- Fixed half of the fold hinge in a drone's arm. The outer arm swings 124° anticlockwise, seen from above, and must stop there.
- Datum: arm axis at the pin's station; x outward, y left, z up.
- Inboard: carbon tube 30 x 27 mm, its end at x = -23.
- Pivot: vertical 4 mm spring pin, 20 mm long, at (0, 13.5).
- Outer half: two prongs, 13 high and 8 wide, at y = ±14, with round noses reaching x = -5; behind them a ring face of 37.6 diameter at x = 12.
- Lock sleeve: internal stub trapezoidal thread 40 x 3 over x = -21 to -11, then a 37.8 bore. It slides off outward.
- A 9 mm bundle of leads passes through the middle and bends with the fold.
- Load: 84 N upward, 265 mm outboard, so 22 N m at the pin.
- Outdoors; 1,800 a year.

Nearly everything here is round about one axis, so I turn it from 6061 bar and mill only the fork. The tube sits 30 mm deep in a 30.2 mm bore, bonded, with three flush rivets. At the socket's mouth the moment is 27 N m; as a couple 20 mm apart that is 1.35 kN, or about 3 MPa on the bond.

The thread stands proud at 40 mm. Everything outboard of it is 37.6 mm, so the sleeve slides off. A slot 13.2 mm high leaves two lugs, above and below the prongs.

The lugs' corners next to the pin are rounded to 12 mm about a point 2 mm inside the pin, so they part from the ring face as soon as the arm turns. A second slot, cut along the folded direction, gives a flat on which a prong's flank stops at 124°.

The leads get a 19 mm bore, widened to 23 mm in the fork where they bend.

The part in CadQuery (millimetres):

```python
"""Inner socket."""

import math
import cadquery as cq

TUBE_D = 30
TUBE_PLAY = 0.2
LEAD_IN = 0.4
PIVOT_Y = 13.5
FOLD = 124
SOCKET_D, CORE_D, CABLE_BORE = 34, 37.6, 19
THREAD_D, THREAD_PITCH, THREAD_DEPTH, THREAD_TIP, THREAD_FLANK = 40, 3, 1.15, 1.3, 15  # stub trapezoidal 40 x 3
INNER_START, INNER_SEAT, THREAD_START, THREAD_END, FORK_FLOOR, FORK_END = -53, -23, -20.5, -10.5, -6, 12
FORK_PLAY, FORK_BORE, FORK_ROUND_Y = 0.2, 23, PIVOT_Y - 2  # the lugs are rounded off the pivot, so that they clear as soon as the arm turns
TONGUE_H = 13
PRONG_W = 8
PRONG_Y = 14
STOP_OFF = PRONG_Y + PRONG_W / 2 - PIVOT_Y
PIN_L = 20
PIN_EYE = 4.05
PIN_SPOT = 6
RIVET_HEAD = 5.6
RIVET_R = 16.6
RIVET_HOLE = 3.3
INNER_RIVET_X = -44
RIVET_ANGLES = (-90, 0, 90)


def rivet_seat():
    """The room of a flush rivet whose head's face lies at z = 0."""
    r, head = RIVET_HOLE / 2, RIVET_HEAD / 2
    return (
        cq.Workplane("XZ")
        .polyline([(0, 2), (head + 2, 2), (r, r - head), (r, -5), (0, -5)])
        .close()
        .revolve(360, (0, 0, 0), (0, 1, 0))
    )


def thread_groove(root, way, start, turns):
    """Turns of a right-handed groove along x, which open outward (1) or inward (-1) from the radius root; the first begins at start, on +y."""
    tip, flare, mouth = THREAD_TIP / 2, (THREAD_DEPTH + 0.4) * math.tan(math.radians(THREAD_FLANK)), root + way * (THREAD_DEPTH + 0.4)
    section = cq.Wire.makePolygon(
        [cq.Vector(root, 0, -tip), cq.Vector(root, 0, tip), cq.Vector(mouth, 0, tip + flare), cq.Vector(mouth, 0, -tip - flare)],
        close=True,
    )
    helix = cq.Wire.makeHelix(THREAD_PITCH, THREAD_PITCH, root)
    turn = cq.Solid.sweep(section, [], helix, makeSolid=True, isFrenet=True)
    return [turn.moved(cq.Location(cq.Plane.named("YZ", (start + k * THREAD_PITCH, 0, 0)))) for k in range(turns)]


TUBE_SEAT = TUBE_D + TUBE_PLAY
MALE_ROOT, MALE_START = THREAD_D / 2 - THREAD_DEPTH, THREAD_START - THREAD_PITCH / 2
INNER_PROFILE = [(TUBE_SEAT / 2 + LEAD_IN, INNER_START), (SOCKET_D / 2 - LEAD_IN, INNER_START), (SOCKET_D / 2, INNER_START + LEAD_IN), (SOCKET_D / 2, THREAD_START),
                 (CORE_D / 2, THREAD_START), (THREAD_D / 2, THREAD_START + 1.2), (THREAD_D / 2, THREAD_END - 1.2), (CORE_D / 2, THREAD_END), (CORE_D / 2, FORK_END - LEAD_IN),
                 (CORE_D / 2 - LEAD_IN, FORK_END), (FORK_BORE / 2 + LEAD_IN, FORK_END), (FORK_BORE / 2, FORK_END - LEAD_IN), (FORK_BORE / 2, FORK_FLOOR),
                 (CABLE_BORE / 2, FORK_FLOOR - (FORK_BORE - CABLE_BORE) / 2), (CABLE_BORE / 2, INNER_SEAT + 1), (CABLE_BORE / 2 + 1, INNER_SEAT),
                 (TUBE_SEAT / 2, INNER_SEAT), (TUBE_SEAT / 2, INNER_START + LEAD_IN)]

part = (
    cq.Workplane("XY")
    .polyline([(x, r) for r, x in INNER_PROFILE])
    .close()
    .revolve(360, (0, 0, 0), (1, 0, 0))
)
for turn in thread_groove(MALE_ROOT, 1, MALE_START, 5):
    part = part.cut(cq.Workplane(obj=turn))

fork_slot = (
    cq.Workplane("XY")
    .box(THREAD_D, 2 * THREAD_D, TONGUE_H + FORK_PLAY, centered=(False, True, True))
    .translate((FORK_FLOOR, 0, 0))
)
# on the pin, x along the folded arm
folded_slot = (
    cq.Workplane("XY")
    .box(THREAD_D, 2 * STOP_OFF, TONGUE_H + FORK_PLAY, centered=(False, True, True))
    .rotate((0, 0, 0), (0, 0, 1), FOLD)
    .translate((0, PIVOT_Y, 0))
)
part = part.cut(fork_slot).cut(folded_slot)

lug_round = (
    cq.Workplane("XY")
    .moveTo(FORK_END, FORK_ROUND_Y)
    .lineTo(2 * FORK_END, FORK_ROUND_Y)
    .lineTo(2 * FORK_END, FORK_ROUND_Y + FORK_END)
    .lineTo(0, FORK_ROUND_Y + FORK_END)
    .threePointArc(
        (FORK_END * math.sqrt(0.5), FORK_ROUND_Y + FORK_END * math.sqrt(0.5)),
        (FORK_END, FORK_ROUND_Y),
    )
    .close()
    .extrude(CORE_D / 2, both=True)
)
part = part.cut(lug_round)

pin_hole = cq.Workplane("XY", origin=(0, PIVOT_Y, 0)).circle(PIN_EYE / 2).extrude(CORE_D / 2, both=True)
# spot face, for the drill to start square
pin_spot = cq.Workplane("XY", origin=(0, PIVOT_Y, PIN_L / 2)).circle(PIN_SPOT / 2).extrude(CORE_D / 2)
part = part.cut(pin_hole).cut(pin_spot)

for a in RIVET_ANGLES:
    part = part.cut(rivet_seat().translate((INNER_RIVET_X, 0, RIVET_R)).rotate((0, 0, 0), (1, 0, 0), a))

result = part
```
